Inside the housing on a laser cutter's carriage, the 8 mm laser fiber hangs in a loop between two drag chains. Left free, it would swing each time the carriage turns round. Give it one fixed point at the bottom of the loop.

That point lies 82 mm in front of the housing's rear wall, which is 2 mm steel and ends 26 mm below the fiber's underside. Seen from the front, it is 48 mm to the right of the carriage's middle. The fiber crosses there at about 50 degrees to the wall, from left rear to right front. It must not be crushed or rubbed by a sharp corner, and must come free when the fiber is changed. In a crash stop it tugs with up to 20 N in any direction.

One per machine, 200 machines yearly.

The fiber needs a small shelf and a strap, so the rest is a flat tongue of 3 mm S235, laser cut and welded by one edge to the rear wall. It is 60 mm wide and stands out 112 mm, which carries it 30 mm past the fiber's low point. Both free corners are rounded at 10 mm.

Two 6 mm holes take a cable tie. They lie diagonally, 22.6 mm apart and nearly square to the fiber's path, so the tie wraps straight over it. Between the holes' edges there are 16.6 mm for a fiber of 8 mm, and the tie can hold it without a sharp pinch. Cutting the tie frees it.

A tug of 20 N at 82 mm gives 1.64 N·m, or 18 MPa over 60 x 3 mm. The plate needs no fold.

The part in OpenSCAD (millimetres):

```openscad
// Fiber rest.
//
// Stands out from the housing's rear wall. The fiber is tied to it, so that it cannot swing between the X and Z chains.
//
// Drawn in its place on the carriage: x = 0 is the carriage's middle, the rear wall's inner face lies at y = 405,
// and the fiber's underside at z = 356.

$fn = 96;
eps = 0.01;

PLATE = 3;
HOUSING_Y = [-320, 405];
FIBER_REST_AT = [48, 323, 356];  // under the fiber's lowest point in the Z housing
FIBER_REST_W = 60;
CORNER_R = 10;
TIE_D = 6;
TIE_HOLES = 8;

module outline() {
    left = FIBER_REST_AT.x - FIBER_REST_W / 2;
    right = FIBER_REST_AT.x + FIBER_REST_W / 2;
    front = FIBER_REST_AT.y - FIBER_REST_W / 2;
    rear = HOUSING_Y[1];

    hull() {
        for (x = [left + CORNER_R, right - CORNER_R])
            translate([x, front + CORNER_R])
                circle(r = CORNER_R);
        translate([left, front + CORNER_R])
            square([FIBER_REST_W, rear - front - CORNER_R]);
    }
}

module fiber_rest() {
    difference() {
        translate([0, 0, FIBER_REST_AT.z - PLATE])
            linear_extrude(height = PLATE)
                outline();

        for (off = [-TIE_HOLES, TIE_HOLES])
            translate(FIBER_REST_AT + [off, off, -PLATE - eps])
                cylinder(d = TIE_D, h = PLATE + 2 * eps);
    }
}

fiber_rest();
```
